A small geared motor lifts the pen of a toy by raising an ABS rib, and your part sits between the two. Datum: motor face z 0, shaft along +z; mm.

- Shaft: 5 across, with flats 3 apart from z 4 to its end at z 10. Rated torque 17 N mm.
- Rib: 2 thick, centred on z 7.6, lying across the shaft. Raised, it stands 12.5 from the shaft's axis. It must come down by at least 3 within a quarter turn, and it presses with 1.3 N.
- Homing post: 3.2 across, beside the shaft at 9.6, square to the lift direction. The part must stall on it just past the raised position and clear it everywhere in the working turn.

It runs dry, indoors, for some thousands of lifts. We build 30,000 toys a year, with one in each.

A round eccentric does this with no profile to cut. Throw and radius must add up to 12.5 mm. A throw of 3 mm would need the full quarter turn for a 3 mm drop. A throw of 5 mm leaves a radius of 7.5 mm and almost no wall beside the shaft. I take 4 and 8.5: the drop is 4 x (1 - cos 78°) = 3.2 mm, and the disc keeps 2 mm beside the shaft.

The torque is 1.3 x (4 + 0.25 x 8.5) = 8 N mm, against 17.

Acetal slides dry on ABS and takes a press fit, so it is moulded in that. The disc is 3.6 mm thick, centred on the rib. A short hub reaches back to z 4, so the seat grips the flats over most of their length with 0.1 mm of interference.

At the raised position the rim clears the post by about 0.3 mm; a little further back it stalls there. A blind recess near the high point thins the heaviest section.

The part in CadQuery (millimetres):

```python
"""Lift cam. An eccentric, in the coordinates of its motor; its high point lies toward -x."""

import math
import cadquery as cq

DRAFT = 1.0
SHAFT_PRESS = 0.1
SHAFT_D, SHAFT_AF, SHAFT_L, SHAFT_FLAT_L = 5.0, 3.0, 10.0, 6.0
LIFT_Y = -37.0
CAM_R = 8.5
CAM_THROW = 4.0
CAM_T = 3.6
FOLLOWER_Y = -44.6

CAM_FACE = LIFT_Y - FOLLOWER_Y - CAM_T / 2


def flatted(d, flats, z):
    """The section of a stepper's shaft, at the height z."""
    r, y = d / 2, flats / 2
    x = math.sqrt(r**2 - y**2)
    return (
        cq.Workplane("XY", origin=(0, 0, z))
        .moveTo(-x, -y)
        .lineTo(x, -y)
        .threePointArc((r, 0), (x, y))
        .lineTo(-x, y)
        .threePointArc((-r, 0), (-x, -y))
        .close()
    )


def shaft_seat(mouth, floor):
    """A press fit on the flats of a stepper's shaft, which enters along +z by a lead-in."""
    seat = flatted(SHAFT_D - SHAFT_PRESS, SHAFT_AF - SHAFT_PRESS, mouth).extrude(floor - mouth)
    lead_in = flatted(SHAFT_D, SHAFT_AF + 1, mouth).extrude(1, taper=30)
    return seat.union(lead_in)


cam = (
    cq.Workplane("XY", origin=(-CAM_THROW, 0, CAM_FACE))
    .circle(CAM_R)
    .extrude(CAM_T)
    .edges("%CIRCLE")
    .fillet(0.3)
)

boss_tip = SHAFT_L - SHAFT_FLAT_L
boss = (
    cq.Workplane("XY", origin=(0, 0, boss_tip))
    .circle((SHAFT_D + 2.8) / 2)
    .extrude(CAM_FACE + 1 - boss_tip, taper=-DRAFT)
)

pocket = (
    cq.Workplane("XY", origin=(-CAM_THROW - 3.2, 0, CAM_FACE + 1.4))
    .circle(4.6 / 2)
    .extrude(CAM_T - 1.4)
)

result = cam.union(boss).cut(shaft_seat(boss_tip, SHAFT_L)).cut(pocket)
```
